The lowest plate of a ballasted machine base carries the whole machine on four levelling feet. Measured from the plate's centre, the feet stand at ±555 and ±545 mm. Their M30 x 2 stems pass up through the plate, and their pads are 8 mm thick on the shop floor. A ballast slab of 1,180 x 1,160 mm, its corners cut off by 120 mm, lies on top with its underside 35 mm above the shop floor. A skirt closes the base all round; inside it measures 1,204 x 1,184 mm with corner radii of 70 mm. With the arm loaded over one corner, a foot pushes up with 21 kN. The base stands indoors; 150 are needed a year.

The plate has to spread four point loads into the slab and hold the feet's threads. Each foot stands 35 mm outside the slab's cut corner, so 21 kN bends the plate with 735 N m. Over the 170 mm length of that cut, a 25 mm plate sees about 42 MPa. Mild steel S235 is ample, and it welds easily to the skirt.

The same 25 mm gives each M30 x 2 stem more than twelve turns of thread, so no nut or welded boss is needed. It also fits the 27 mm between pad and slab.

The outline fills the skirt, 1,204 x 1,184 mm with 70 mm corners, which puts the weld along the whole edge. At the rounded corners about 22 mm of metal is left outside each hole. The plate is laser cut, and the four holes are drilled and tapped in a jig.

CAD program (CadQuery, mm):

```python
"""Base floor. z = 0 is the plate's underside, 10 mm above the shop floor."""

import cadquery as cq

BASE_W = 1220
BASE_D = 1200
BASE_CORNER = 70
SKIRT_T = 8
BASE_PLATE_T = 25
FEET = [(x, y) for x in (-555, 555) for y in (-545, 545)]
LEVELLING_FOOT = (0, (80, 8), (30, 70))


def base_plate(*hole_sets):
    part = (
        cq.Workplane("XY")
        .rect(BASE_W - 2 * SKIRT_T, BASE_D - 2 * SKIRT_T)
        .extrude(BASE_PLATE_T)
        .edges("|Z")
        .fillet(BASE_CORNER)
    )
    for d, centres in hole_sets:
        part = part.cut(
            cq.Workplane("XY").pushPoints(centres).circle(d / 2).extrude(BASE_PLATE_T)
        )
    return part


result = base_plate((LEVELLING_FOOT[-1][0], FEET))
```
